- Job: close the underside of a robot servo over its motor and control board. The owner takes it off to reach the settings.
- Datum: centre of the open rim, depths measured downward, mm.
- Above the rim stands a plastic case section, 55 x 104 with R3 corners. Rebates 1.05 wide and 1.8 deep run along the inner side of its wall, between the screws and clear of the grommet.
- Six M3 screws at (±24, ±48) and (±24, 13.5) come from below. They are 70.5 long under the head; their threads start 35 above the rim and need at least 4.5 of engagement.
- The motor, 36 across at (-1.5, -19.3), reaches a depth of 27, and its terminals 30. Toward the +y end, leads loop down to 23.
- A rubber grommet leaves through the +y end wall at the rim. Its neck is 17 wide and 7.8 deep, of which 0.8 stands above the rim until the case section presses it down; its groove is 1.9 wide.
- Loads: handling and light screw clamping; no output torque.
- Dry rooms; 1,500 a year.

This is a deep, lightly loaded cover with many details, needed 1,500 times a year, so it is moulded in PC-ABS. A two-plate mould is enough: the shell is widest at its rim, its side walls have 0.6 degrees of draft, and the grommet's notch opens into the rim.

Height follows the motor's terminals. They end 30 mm below the rim, and the floor's inside lies at 31 mm, with walls and floor 2 mm thick. From y = 18 the floor rises by 8 degrees toward the cable end.

The screw heads bear 31 mm below the rim, or 27.5 mm under the slope. One screw length then reaches 4.5 or 8 mm into the threads. Each screw hole is cored from both ends and narrows to 3.4 mm at half height. The bosses merge with the outer walls, which makes them stiff but thick, so sink marks are a risk there. A 1.2 mm rib ties the middle pair.

Lips 0.9 mm thick and 1.5 mm high enter the rebates with 0.15 mm of play.

CAD program (build123d, mm):

```python
"""Bottom case: z = 0 is the underside of its floor, z runs up, and the rim lies at z = 33."""

import math
from build123d import *

UP = (0, 0, 1)
WIDTH, LENGTH, CORNER_R = 55, 104, 3
BOTTOM_H = 33
SCREW_X, SCREW_END_Y, SCREW_MID_Y = 24, 48, 13.5
SCREWS = [(side * SCREW_X, y) for y in (-SCREW_END_Y, SCREW_MID_Y, SCREW_END_Y) for side in (-1, 1)]
M3_CLEAR = 3.4
RECESS_R = 4.3
WALL, DRAFT = 2, 0.6
SHELL_BOSS_R, SHELL_BLEND_R = 3.3, 1
SLOPE_Y, SLOPE_ANGLE = 18, 8  # the bottom rises toward the cable end
FOOT_RECESS, FOOT_RECESS_ON_SLOPE = 2, 5.5  # heights at which the lower screw heads bear
LIP_T = 0.9
LIP_H = 1.5
SIDE_LIPS, FRONT_LIPS, BACK_LIPS = [(-42, 8), (19, 42)], [(-18, 18)], [(-18, -11), (11, 18)]  # from, to
FLOOR_RIB_T, FLOOR_RIB_H, FLOOR_RIB_DRAFT = 1.2, 2.5, 2
NOTCH_W, NOTCH_H, NOTCH_DRAFT = 17, 7, 3  # for the grommet
GROMMET_R = 1.5
EXIT_Z = BOTTOM_H - NOTCH_H / 2


def half_section(points):
    """The section of a turned piece, from its (radius, z) corners."""
    with BuildSketch(Plane.XZ) as section:
        with BuildLine():
            Polyline(*points, close=True)
        make_face()
    return section.sketch


def screw_bays(radius, places=SCREWS):
    """The room round each case screw, open toward the nearest edges."""
    with BuildSketch() as bays:
        for x, y in places:
            reach = 2 * radius
            along = math.copysign(reach, y) if abs(y) == SCREW_END_Y else 0
            with Locations((x + math.copysign(reach, x) / 2, y + along / 2)):
                if along:
                    RectangleRounded(2 * radius + reach, 2 * radius + reach, radius)
                else:
                    SlotOverall(2 * radius + reach, 2 * radius)
    return bays.sketch


def shell_room_outline():
    """The inside of both shells at their seam, with the six screw bosses."""
    bosses = screw_bays(SHELL_BOSS_R)
    with BuildSketch() as room:
        Rectangle(WIDTH - 2 * WALL, LENGTH - 2 * WALL)
        add(bosses, mode=Mode.SUBTRACT)
        fillet([v for v in room.vertices() if abs(v.X) > WIDTH / 2 - WALL - 0.01 or abs(v.Y) > LENGTH / 2 - WALL - 0.01], SHELL_BLEND_R)
    return room.sketch


def lip_outline(play):
    """The lips on the bottom case's rim, or with play their rebates in the middle case."""
    across, along = WIDTH / 2 - WALL + LIP_T / 2, LENGTH / 2 - WALL + LIP_T / 2
    with BuildSketch() as lips:
        for start, end in SIDE_LIPS:
            with Locations((-across, (start + end) / 2), (across, (start + end) / 2)):
                Rectangle(LIP_T + 2 * play, end - start + 4 * play)
        for y, spans in ((-along, FRONT_LIPS), (along, BACK_LIPS)):
            for start, end in spans:
                with Locations(((start + end) / 2, y)):
                    Rectangle(end - start + 4 * play, LIP_T + 2 * play)
    return lips.sketch


def notch_outline(proud=0):
    """The grommet's notch, about the axis of the leads, or its neck, which stands proud of it."""
    lean, top = NOTCH_H * math.tan(math.radians(NOTCH_DRAFT)), NOTCH_H / 2 + proud
    with BuildSketch() as notch:
        Polygon((NOTCH_W / 2, top), (-NOTCH_W / 2, top), (lean - NOTCH_W / 2, -NOTCH_H / 2), (NOTCH_W / 2 - lean, -NOTCH_H / 2), align=None)
        fillet(notch.vertices().group_by(Axis.Y)[0], GROMMET_R)
    return notch.sketch


def under_slope(rise):
    """Side view of all that lies under the sloping part of the bottom, lifted by rise."""
    run = LENGTH - SLOPE_Y
    climb = math.tan(math.radians(SLOPE_ANGLE))
    with BuildSketch(Plane.YZ) as wedge:
        Polygon((SLOPE_Y - 1 / climb, rise - 1), (LENGTH, rise - 1), (LENGTH, rise + run * climb), align=None)
    return wedge.sketch


def foot_recess(place):
    return FOOT_RECESS_ON_SLOPE if place[1] > SLOPE_Y else FOOT_RECESS


def cored_hole(height):
    """A screw's way through a moulded boss: two core pins meet at half height."""
    mouth = M3_CLEAR / 2 + height / 2 * math.tan(math.radians(DRAFT))
    section = half_section([(0, 0), (mouth, 0), (M3_CLEAR / 2, height / 2), (mouth, height), (0, height)])
    with BuildPart() as hole:
        revolve(section, Axis.Z)
    return hole.part


def drafted(outline, height):
    """The outline drawn up from z = 0, leaning in by the mould's draft."""
    with BuildPart() as prism:
        extrude(outline, height, dir=UP)
        draft([f for f in prism.faces() if abs(f.normal_at().Z) < 0.01], Plane.XY, DRAFT)
    return prism.part


rim = Location((0, 0, BOTTOM_H), (0, 180, 0))
inside, outside = drafted(shell_room_outline(), BOTTOM_H - WALL), drafted(RectangleRounded(WIDTH, LENGTH, CORNER_R), BOTTOM_H)
lips, notch, floor, slope = lip_outline(0), notch_outline(), under_slope(WALL), under_slope(0)
feet = [(place, foot_recess(place), screw_bays(RECESS_R, [place]), screw_bays(RECESS_R + WALL, [place]), cored_hole(BOTTOM_H - foot_recess(place))) for place in SCREWS]
with BuildPart() as room:
    with Locations(rim):
        add(inside)
    extrude(floor, WIDTH, both=True, mode=Mode.SUBTRACT)
    for _, depth, _, backing, _ in feet:
        extrude(backing, depth + WALL, dir=UP, mode=Mode.SUBTRACT)
    # a rib ties the middle bosses
    with BuildSketch(Plane.XY.offset(WALL)):
        with Locations((0, SCREW_MID_Y)):
            Rectangle(WIDTH, FLOOR_RIB_T)
    extrude(amount=FLOOR_RIB_H, taper=FLOOR_RIB_DRAFT, mode=Mode.SUBTRACT)
with BuildPart() as shell:
    with Locations(rim):
        add(outside)
    extrude(slope, WIDTH, both=True, mode=Mode.SUBTRACT)
    add(room.part, mode=Mode.SUBTRACT)
    for place, depth, recess, _, hole in feet:
        extrude(recess, depth, dir=UP, mode=Mode.SUBTRACT)
        with Locations((*place, depth)):
            add(hole, mode=Mode.SUBTRACT)
    with BuildSketch(Plane.XY.offset(BOTTOM_H)):
        add(lips)
    extrude(amount=LIP_H)
    with BuildSketch(Plane((0, LENGTH / 2, EXIT_Z), x_dir=(1, 0, 0), z_dir=(0, -1, 0))):
        add(notch)
    extrude(amount=2 * WALL, both=True, mode=Mode.SUBTRACT)

result = shell.part
```
